- Holds the lower end of a balance bar's pivot beneath a rover's floor, so that the pivot isn't a cantilever.
- Datum: the pivot axis at the floor's underside, x to the tail.
- Floor: M4 inserts at x = 0 and ±18. At x = -24.5 a round hole 3.2 wide; at x = +24.5 a slot 3.8 long in x and 3.2 wide; both 2.5 deep.
- Pivot: a sleeve 5.95 x 20.8 mm, clamped by an M4 screw from below against the middle insert.
- Bar: 14.8 mm high over its bushes and 22 mm wide, lying across; it swings 5.1 degrees each way.
- Load: up to 350 N along x on the pivot, at most half of it at this end.
- At least 50 mm must stay free above the ground; the floor's underside is about 87 mm up here.
- 100 a year, indoors.

The yoke is a bridge: two feet against the floor and a 5.4 mm cheek under the bar. The opening is 15.2 mm high and 25 mm long, which leaves the swinging bar about 0.7 mm at the feet. At 20.6 mm high it stays well clear of the 50 mm limit.

Sleeve and bridge must line up. A 3 mm peg in the round hole places the yoke, and a second one in the slot only stops it from turning, so scatter between two prints does no harm. The sleeve's seat is reamed. The sleeve is 0.2 mm longer than cheek and gap together, so the screw clamps the sleeve and not the plastic.

The lower end takes at most 175 N. Two M4 screws hold it by friction, which needs about 175 / 0.2 / 2 = 440 N of clamping from each; the front peg backs them up.

It is a PETG print with feet and holes upright, 55 x 16 mm in plan.

CAD program (OpenSCAD, mm):

```openscad
// Differential yoke. Carries the lower end of the differential's pivot; z = 0 on the floor's underside

$fn = 96;

M4_CLEAR = 4.5;
LEAD_IN = 0.4;
BLEND_R = 3;
BUSH_BORE = 6;
// from the floor to the cheek, and the cheek's thickness
PIVOT_GAP = 15.2;
CHEEK_T = 5.4;
CORNER_R = 0.8;
YOKE_L = 55;
YOKE_W = 16;
YOKE_SPAN = 25;
YOKE_SCREW_X = 18;
YOKE_PEG_X = 24.5;
YOKE_PEG_D = 3;
YOKE_PEG_H = 2;

height = PIVOT_GAP + CHEEK_T;
eps = 0.01;

module rounded_rectangle(l, w, r) {
    offset(r) square([l - 2 * r, w - 2 * r], center = true);
}

module body() {
    translate([0, 0, -height])
        linear_extrude(height)
            difference() {
                rounded_rectangle(YOKE_L, YOKE_W, BLEND_R);
                for (x = [-YOKE_SCREW_X, YOKE_SCREW_X])
                    translate([x, 0]) circle(d = M4_CLEAR);
            }
}

module window() {
    rotate([90, 0, 0])
        linear_extrude(2 * YOKE_W, center = true)
            rounded_rectangle(YOKE_SPAN, 2 * PIVOT_GAP, CORNER_R);
}

module bush_bore() {
    translate([0, 0, -height - eps]) {
        cylinder(d = BUSH_BORE, h = CHEEK_T + 2 * eps);
        cylinder(r1 = BUSH_BORE / 2 + LEAD_IN + eps, r2 = BUSH_BORE / 2, h = LEAD_IN + eps);
    }
}

module peg() {
    hull() {
        translate([0, 0, -eps])
            cylinder(d = YOKE_PEG_D, h = YOKE_PEG_H - LEAD_IN + eps);
        cylinder(d = YOKE_PEG_D - 2 * LEAD_IN, h = YOKE_PEG_H);
    }
}

difference() {
    body();
    window();
    bush_bore();
}
for (x = [-YOKE_PEG_X, YOKE_PEG_X])
    translate([x, 0, 0]) peg();
```
